This plate closes the back of a mower's chassis and carries its electrics box. Positions are (y from the middle, z from the ground), in mm.

- It is welded to the rear edges of two side plates (outer faces at y ±404, top at z 576) and to a 40 mm square cross tube centred at z 236.
- The box's 1.5 mm sheet lies on the rear face, held by M8 at (±354, 282) and (±255, 512).
- M6 screws at (±204, 340) and (±150, 440) hold 12 kg of batteries.
- M4 screws hold units: 104 × 176 patterns about (±286, 395); (±207, 425 ± 42); level pairs 56 apart about (130, 502), (149.5, 462), (−149.5, 462), (−125, 508) and (−286, 276).
- M4 and M6 screws go in from behind; nobody can hold a nut in front.
- Grommet holes: 35 at (±204, 285), 42 at (±204, 500), 10 at (−100, 480).
- Cage straps: M8 at y ±256 and ±288, z 551.
- 300 a year.

The plate has to be a stiff back for a thin box and a nut bar for 26 screws. A flat 3 mm S235 sheet does both. It is laser cut, so the many holes need no drilling jig.

It is 808 mm wide, flush with the outer faces of the side plates, and runs from z 236 to 576. The foot ends at the middle of the cross tube, which leaves a ledge for the weld.

Since nobody can hold a nut, clinch nuts are pressed in from the front: 8.7 mm holes for the four M6 and 5.4 mm for the twenty-two M4. The units then pull on 3 mm of steel, and the box's 1.5 mm sheet is only clamped between. The M8 holes are 9 mm, which gives the welded chassis some room for error.

CAD program (build123d, mm):

```python
"""Rear wall, drawn as seen from behind: x is the place y from the middle, positive to the mower's right, and y is the height z from the ground.
Here z runs rearward through the sheet, from 0 at the front face, where the clinch nuts go in."""

from build123d import *

SIDES = (-1, 1)  # left, right
WALL_Y = 400
WALL_T = 4
WALL_END = 826
REAR_T, REAR_Z = 3, (236, 576)
CROSS = (40, 40, 2.5)  # cross tubes
REAR_CROSS = (WALL_END - CROSS[0] / 2, 236)
STRAP_Y = 272
STRAP_BOLT_Z = 551
STRAP_PITCH = 32
HOOD_POST_L = 18
BOX_T = 1.5
BOX_Z = (251, 541)
BATTERY = (77, 181, 167)
BATTERY_STRAP_Z = 340
PAD_GAP = 4.4
CONTROLLER_Y, CONTROLLER_Z, CONTROLLER_HOLES = 286, 395, (104, 176)
CLIP_D = 18
CLIP_BAND = 2.3
CLIP_Z = REAR_CROSS[1] + CROSS[1] / 2 + HOOD_POST_L
GROMMET_Y = 204
GROMMET_Z = (CLIP_Z + CLIP_D / 2 + CLIP_BAND, 500)
GROMMET_HOLES = (35, 42)
COAX_AT = (-100, 480)
COAX_HOLE = 10
GROMMETS = [(d, [(s * GROMMET_Y, z) for s in SIDES]) for d, z in zip(GROMMET_HOLES, GROMMET_Z)] + [(COAX_HOLE, [COAX_AT])]
CONTACTOR_AT, CONTROL_FUSE_AT, STARTER_FUSE_AT, RECEIVER_AT, TILT_AT, UNIT_EAR = (130, 502), (149.5, 462), (-149.5, 462), (-125, 508), (-286, 276), 28
FUSE_AT = (207, 425)
FUSE_EAR = 42
CLINCH = {4: (7.9, 2, 5.4), 5: (8.7, 2, 6.4), 6: (11, 4, 8.7)}  # thread: body, its height, shank
LOW = (Align.CENTER, Align.CENTER, Align.MIN)
CUT = Mode.SUBTRACT
WALL_OUT = WALL_Y + WALL_T


def grid(dx, dy, about=(0, 0)):
    return [(about[0] + i * dx / 2, about[1] + j * dy / 2) for i in SIDES for j in SIDES]


def block(x0, x1, y0, y1, z0, z1, mode=Mode.ADD):
    with Locations(((x0 + x1) / 2, (y0 + y1) / 2, (z0 + z1) / 2)):
        Box(abs(x1 - x0), abs(y1 - y0), abs(z1 - z0), mode=mode)


def holes(d, points, z0=-1, z1=30):
    with Locations(*[(x, y, z0) for x, y in points]):
        Cylinder(d / 2, z1 - z0, align=LOW, mode=CUT)


BOX_BOLTS = [(s * y, z) for s in SIDES for y, z in ((354, 282), (255, 512))]
BATTERY_SCREWS = [(s * 204, BATTERY_STRAP_Z) for s in SIDES] + [(s * 150, BOX_Z[0] + BOX_T + BATTERY[2] + PAD_GAP + 16) for s in SIDES]
UNIT_SCREWS = [p for s in SIDES for p in grid(*CONTROLLER_HOLES, (s * CONTROLLER_Y, CONTROLLER_Z))] + [
    (y + s * UNIT_EAR, z) for y, z in (CONTACTOR_AT, CONTROL_FUSE_AT, STARTER_FUSE_AT, RECEIVER_AT, TILT_AT) for s in SIDES] + [
    (s * FUSE_AT[0], FUSE_AT[1] + k * FUSE_EAR) for s in SIDES for k in SIDES]
STRAP_BOLT_Y = [s * STRAP_Y + k * STRAP_PITCH / 2 for s in SIDES for k in SIDES]

with BuildPart() as wall:
    block(-WALL_OUT, WALL_OUT, *REAR_Z, 0, REAR_T)
    holes(9, BOX_BOLTS + [(y, STRAP_BOLT_Z) for y in STRAP_BOLT_Y])
    for d, places in GROMMETS:
        holes(d, places)
    holes(CLINCH[6][2], BATTERY_SCREWS)
    holes(CLINCH[4][2], UNIT_SCREWS)

result = wall.part
```
